Design the panel that closes the back of a machine cabinet and carries its connections. Origin: panel centre; x to the right as seen from the machine's front, z up.

- The frame is 700 x 630 mm, of 40 mm tube with 4 mm corner radii. M4 threads stand at x ±330, z 0 and ±250.
- A 120 mm fan sits inside at (0, 150), with M4 screws on a 105 mm square. It needs air openings.
- A mains inlet at (-250, 40) needs a 27.5 x 47.5 mm cut-out and M3 screws 40 mm apart.
- USB and air units at (-180, 40) and (250, 40) need 22.3 mm holes.
- An earth screw is wanted near the inlet.
- Technicians must reach a cooler, at x -180 to 60, and an air filter, at x 250, both below z -90, without disturbing any wiring. A separate hatch, with M4 screws 506 mm apart across and 184 mm in height, will close that access.
- 100 a year.

Access without touching the wiring decides the layout: connections and fan go above, and a large opening below. The opening is 490 x 244 mm, centred at (45, -138), and shows both the cooler and the filter. Clinch nuts beside it take the hatch's screws.

The panel is flat DC01, laser cut in one pass with no folds. At 2 mm it stays stiff around the opening and carries the fan and sockets.

It measures 692 x 622 mm, 4 mm inside the frame all round, so its edge ends where the tubes' corners begin to round. Six 4.5 mm holes meet the frame's threads.

For the fan I cut nine slots, 7 mm wide at 12 mm pitch, within a 118 mm circle. They open about 5,800 mm², and the 5 mm bars between them keep the sheet in one piece.

The earth screw's clinch nut stands 110 mm from the inlet and is masked when the panel is coated.

CAD program (FreeCAD, mm):

```python
"""Rear panel."""

import math
import FreeCAD as App
import Part
from FreeCAD import Vector

BACK = Vector(0, 1, 0)
CLEAR = {3: 3.4, 4: 4.5, 5: 5.5, 6: 6.6, 8: 9, 10: 11, 12: 13.5}
HEAVY_SHEET = 2  # thickness of this panel
PANEL_HOLE = 22.3  # IEC 60947-5-1 control hole
CLINCH_HOLE = 5.4
CAB_W, CAB_H = 700, 630
TUBE = 40
TUBE_R = 4
FAN = 120
FAN_PITCH = 105
FAN_AT = (0, 150)
INLET_AT, USB_AT, AIR_AT = (-250, 40), (-180, 40), (250, 40)
SERVICE_W, SERVICE_H, SERVICE_AT = 490, 244, (45, -138)  # a hatch with nothing wired to it opens on the cooler and the air set
INLET_CUT = (27.5, 47.5)  # IEC 60320 C14 inlet with switch and fuse
HATCH_LAP = 16


def grid(xs, zs):
    return [(x, z) for x in xs for z in zs]


def pair(span, middle=0):
    return (middle - span / 2, middle + span / 2)


def row(count, pitch, middle=0):
    return [middle + (k - (count - 1) / 2) * pitch for k in range(count)]


REAR_PANEL_HOLES = {
    "hatch": (CLINCH_HOLE, grid(pair(SERVICE_W + HATCH_LAP, SERVICE_AT[0]), pair(SERVICE_H - 60, SERVICE_AT[1]))),
    "post": (CLEAR[4], grid(pair(CAB_W - TUBE), row(3, 250))),
    "fan": (CLEAR[4], grid(pair(FAN_PITCH, FAN_AT[0]), pair(FAN_PITCH, FAN_AT[1]))),
    "socket": (PANEL_HOLE, [USB_AT, AIR_AT]),
    "inlet": (CLEAR[3], grid(pair(40, INLET_AT[0]), [INLET_AT[1]])),
    "earth": (CLINCH_HOLE, [(INLET_AT[0] + 110, INLET_AT[1] - 16)]),
}


def rounded_plate(width, height, radius, middle=(0, 0)):
    """A plate of the panel's thickness with rounded corners."""
    x, z = middle
    plate = Part.makeBox(width, HEAVY_SHEET, height, Vector(x - width / 2, 0, z - height / 2))
    corners = [e for e in plate.Edges if abs(e.Length - HEAVY_SHEET) < 1e-6]
    return plate.makeFillet(radius, corners)


def slot(length, width, middle):
    """A plate of the panel's thickness with round ends."""
    x, z = middle
    r = width / 2
    a = length / 2 - r
    wire = Part.Wire([
        Part.LineSegment(Vector(x - a, 0, z - r), Vector(x + a, 0, z - r)).toShape(),
        Part.Arc(Vector(x + a, 0, z - r), Vector(x + a + r, 0, z), Vector(x + a, 0, z + r)).toShape(),
        Part.LineSegment(Vector(x + a, 0, z + r), Vector(x - a, 0, z + r)).toShape(),
        Part.Arc(Vector(x - a, 0, z + r), Vector(x - a - r, 0, z), Vector(x - a, 0, z - r)).toShape(),
    ])
    return Part.Face(wire).extrude(BACK * HEAVY_SHEET)


panel = rounded_plate(CAB_W - 2 * TUBE_R, CAB_H - 2 * TUBE_R, 4)
cutters = [rounded_plate(*INLET_CUT, 1, INLET_AT)]
for z in row(9, 12):  # fan grille
    length = 2 * round(math.sqrt((FAN / 2 - 3) ** 2 - z**2))
    cutters.append(slot(length, 7, (FAN_AT[0], FAN_AT[1] + z)))
cutters.append(rounded_plate(SERVICE_W, SERVICE_H, 8, SERVICE_AT))
for d, points in REAR_PANEL_HOLES.values():
    cutters += [Part.makeCylinder(d / 2, HEAVY_SHEET, Vector(x, 0, z), BACK) for x, z in points]

result = panel.cut(cutters)
Part.show(result)
```
